A sprung slide latch holds down the rear of a drone's nose cover. The cover's skin is 1.5 mm polycarbonate, too thin for the latch's screws, so this part gives them hold from inside.

Datum: latch centre on the outer skin, y aft, z up.

- Four 2.2 mm tapping screws at x ±13, y ±13; their tips reach z -7.5.
- Opening in the skin: x ±9, y -13 to 18.
- Latch body: 14 wide, y -7 to 9, 14 deep.
- Latch flange: on the outer skin, x ±17, y ±19, 2 thick; the screws pass through it.
- Latch pin: 4 mm diameter, axis z -9, reaching aft to y 22; it slides 6 mm.
- A fixed frame stands at y 18 when the cover is shut.
- The skin falls about 0.5 mm at x ±13.
- Load: 15 N of air suction on the latch, and daily use by hand.

Make 200 a year.

The screws need depth under a thin, curved skin, so the part is a thick pad sintered in PA12, which takes tapping screws and needs no tool for its curved top. It is bonded to the skin.

The outline is 33 x 33 mm, 3.5 mm beyond each screw centre. Its rear edge lies at y 16.5, clear of the frame at 18. It reaches down to z -8.5, 1 mm beyond the screw tips, and the 1.7 mm pilot holes run right through, so no powder is trapped. The suction presses the skin against the latch's flange, so the screws only keep the latch from tipping. Even with the whole 15 N at the pin's tip, 9 mm behind the rear screws, the two front screws share 15 x 9 / 26, about 5 N. That is under 3 N each, far below what a 2.2 mm screw 5 mm deep in nylon holds.

The window matches the skin's 18 mm opening but runs out through the rear edge, which makes the part a U. A bar there would block the pin, whose top is at z -7. The two legs are 7.5 mm wide, and a 3.5 mm front bar keeps them in position for bonding.

CAD program (CadQuery, mm):

```python
"""Latch backing."""

import math
import cadquery as cq

BOND = 0.16  # epoxy line under a shell or skin
PILOT = {2.2: 1.7, 2.9: 2.3}  # hole for each tapping screw
HULL = [(-530, 4, 217, 225, 221, 2, 2), (-520, 20, 205, 240, 221, 2, 2), (-500, 33, 195, 255, 222, 2, 2.1),
        (-450, 52, 180, 277, 223, 2.1, 2.2), (-380, 68, 165, 296, 223, 2.3, 2.3), (-280, 80, 153, 311, 222, 2.6, 2.5),
        (-170, 84, 149, 320, 222, 2.7, 2.8), (-60, 80, 149, 324, 230, 2.7, 3.3), (60, 74, 151, 318, 238, 2.8, 2.8),
        (160, 70, 158, 304, 242, 2.7, 2.3), (260, 64, 166, 290, 237, 2.5, 2.2), (360, 57, 175, 278, 232, 2.3, 2.2),
        (470, 48, 185, 271, 232, 2.2, 2.2), (640, 34, 202, 267, 236, 2.1, 2.1), (780, 22.3, 217.6, 262.2, 240, 2.1, 2.1),
        (808, 22, 218, 262, 240, 2.1, 2.1)]
HULL_WALL = 1.5
HULL_DRAFT = 0.03  # slope of keel and crown away from the parting plane
LATCH_Y = -88
LATCH_SCREWS = (26, 26)
LATCH_WINDOW = (18, 31, 2.5)
LATCH_BACKING = 8.5


def row_at(rows, y):
    """The row at y, on curves that pass through the given rows without overshoot and round the nose."""
    warp = lambda v: math.sqrt(max(v - rows[0][0] + 0.4, 0))
    us = [warp(r[0]) for r in rows]
    rates = [[(q - p) / (v - u) for p, q in zip(a, b)] for a, b, u, v in zip(rows, rows[1:], us, us[1:])]
    slopes = [rates[0], *([2 * p * q / (p + q) if p * q > 0 else 0 for p, q in zip(a, b)] for a, b in zip(rates, rates[1:])), rates[-1]]
    k = min(max(sum(u <= warp(y) for u in us) - 1, 0), len(rows) - 2)
    h = us[k + 1] - us[k]
    t = (warp(y) - us[k]) / h
    return (y, *((1 + 2 * t) * (1 - t) ** 2 * a + t * (1 - t) ** 2 * h * p + t * t * (3 - 2 * t) * b + t * t * (t - 1) * h * q
                 for a, b, p, q in list(zip(rows[k], rows[k + 1], slopes[k], slopes[k + 1]))[1:]))


def inner_row(rows, y, wall):
    """The row at y of the room that a wall of that thickness leaves."""
    near = [(row_at(rows, y + wall * math.sin(a)), wall * math.cos(a)) for a in (k * math.pi / 24 for k in range(-12, 13))]
    return (y, min(r[1] - d for r, d in near), max(r[2] + d for r, d in near), min(r[3] - d for r, d in near), *row_at(rows, y)[4:])


def flank(row, draft):
    """Close points on the right side of a section, from keel to crown."""
    y, half, keel, crown, mid, below, above = row
    points = []
    for k in range(401):
        t = math.pi * (k / 400 - 0.5)
        n, high = (above, crown - mid) if t > 0 else (below, keel - mid)
        x = half * math.cos(t) ** (2 / n) if 0 < k < 400 else 0
        points.append((x, y, mid + (high - math.copysign(draft * x, high)) * abs(math.sin(t)) ** (2 / n)))
    return points


def section(row, draft=0):
    """A closed section."""
    fine = flank(row, draft)
    run = [0]
    for a, b in zip(fine, fine[1:]):
        run.append(run[-1] + math.dist(a, b) + (row[3] - row[2]) / 1000)
    points = [cq.Vector(*fine[0])]
    for k in range(1, 16):
        s = run[-1] * k / 16
        i = sum(r <= s for r in run) - 1
        a, b = cq.Vector(*fine[i]), cq.Vector(*fine[i + 1])
        points.append(a + (b - a) * ((s - run[i]) / (run[i + 1] - run[i])))
    points.append(cq.Vector(*fine[-1]))
    ways = [cq.Vector(way, 0, draft) * min((a - b).Length, 1.5 * b.x)
            for way, a, b in ((1, points[0], points[1]), (-1, points[-1], points[-2]))]
    side = cq.Edge.makeSpline(points, tangents=ways, parameters=list(range(17)), scale=False)
    return cq.Wire.assembleEdges([side, side.mirror("YZ")])


def body(rows, wall, span, count=24, draft=0):
    """The smooth room inside the wall of a body through the rows; the sections gather at both ends."""
    y0, y1 = span
    return cq.Solid.makeLoft([section(inner_row(rows, y0 + (y1 - y0) * math.sin(k * math.pi / 2 / count) ** 2, wall), draft)
                              for k in range(count + 1)])


def hull_room(y0, y1):
    """A length of the room inside the fuselage."""
    return body(HULL, HULL_WALL + BOND, (y0, y1), max(6, round((y1 - y0) / 16)), HULL_DRAFT)


CROWN_SLOPE = math.degrees(math.atan((row_at(HULL, LATCH_Y + 10)[3] - row_at(HULL, LATCH_Y - 10)[3]) / 20))
LATCH = cq.Location(cq.Vector(0, LATCH_Y, row_at(HULL, LATCH_Y)[3]), cq.Vector(1, 0, 0), CROWN_SLOPE)

window = (
    cq.Workplane("XY", origin=(0, LATCH_WINDOW[2] + 1, -LATCH_BACKING))
    .rect(LATCH_WINDOW[0], LATCH_WINDOW[1] + 2)
    .extrude(LATCH_BACKING)
)

backing = (
    cq.Workplane("XY", origin=(0, 0, -LATCH_BACKING))
    .rect(LATCH_SCREWS[0] + 7, LATCH_SCREWS[1] + 7)
    .extrude(LATCH_BACKING)
    .edges("|Z")
    .fillet(3)
    .faces("<Z")
    .workplane(origin=(0, 0, -LATCH_BACKING))
    .rarray(*LATCH_SCREWS, 2, 2)
    .hole(PILOT[2.2])
    .cut(window)
    .intersect(cq.Workplane(obj=hull_room(LATCH_Y - 25, LATCH_Y + 25).moved(LATCH.inverse)))
)

result = backing
```
